Loads stacked on a pallet can slide back toward the mast. We want the outer frame of the guard that stops them.

Datum: truck centreline, top of the forks, and the fork plate's front face.

- Four flat tabs join the frame to the fork plate. They lie on the datum face, 46 mm high and 110 wide, centred at x = ±335, z = 307 and x = ±387, z = 472.
- The frame must not stand in front of the datum face.
- The fork plate is 804 mm wide above z = 427, and 690 wide between z = 252 and 427.
- A cross bar and four uprights will be added inside the frame later.
- Back the load to at least z = 850, over a width of at least 780.
- With the forks tilted back, a 1,500 kg load leans on it with 1 kN, centred 250 mm above the upper tabs.

One per truck, 120 trucks a year. Expect scrapes.

A single bent tube gives a frame with rounded corners and no joint at the top, where loads strike. I take S235 tube of 25 x 2.5.

Each side carries 500 N on a 250 mm arm, or 125 N m. The tube's modulus is 906 mm³, so that is 138 MPa, below the yield of 235.

The uprights stand 860 apart on centres and pass the fork plate's edge by 15.5 mm. The top is at 957 on centre, above the 850 asked. At the bottom each leg turns inward by 45 degrees, which brings its end behind the lower tab, in the space where the plate is narrower.

The tube's front lies on the datum face, so the tabs weld flat against it and nothing but the tabs and their bolts stands forward. All four bends have a centreline radius of 50, twice the diameter, and lie in one plane. One bending tool makes the piece.

CAD program (CadQuery, mm):

```python
"""Backrest, drawn flat. x runs across the truck from its centreline. y runs up from the floor, so the brief's z is y - 118.
z = 0 is the tube's centre, 12.5 behind the fork plate's front face, and z points toward the mast."""

import cadquery as cq

BACKREST_D = 25
BACKREST_HALF = 430
BACKREST_TOP = 1075
BACKREST_KNEE = 480
BACKREST_TOE = 68
BACKREST_R = 50
BACKREST_WALL = 2.5
BACKREST_SIDE = [(BACKREST_HALF - BACKREST_TOE, BACKREST_KNEE - BACKREST_TOE), (BACKREST_HALF, BACKREST_KNEE), (BACKREST_HALF, BACKREST_TOP)]
BACKREST_LINE = BACKREST_SIDE + [(-x, y) for x, y in reversed(BACKREST_SIDE)]

path = cq.Wire.makePolygon([cq.Vector(x, y, 0) for x, y in BACKREST_LINE]).fillet(BACKREST_R)

result = (
    cq.Workplane(cq.Plane(origin=(*BACKREST_LINE[0], 0), normal=(1, 1, 0)))
    .circle(BACKREST_D / 2)
    .circle(BACKREST_D / 2 - BACKREST_WALL)
    .sweep(path, transition="transformed")
)
```
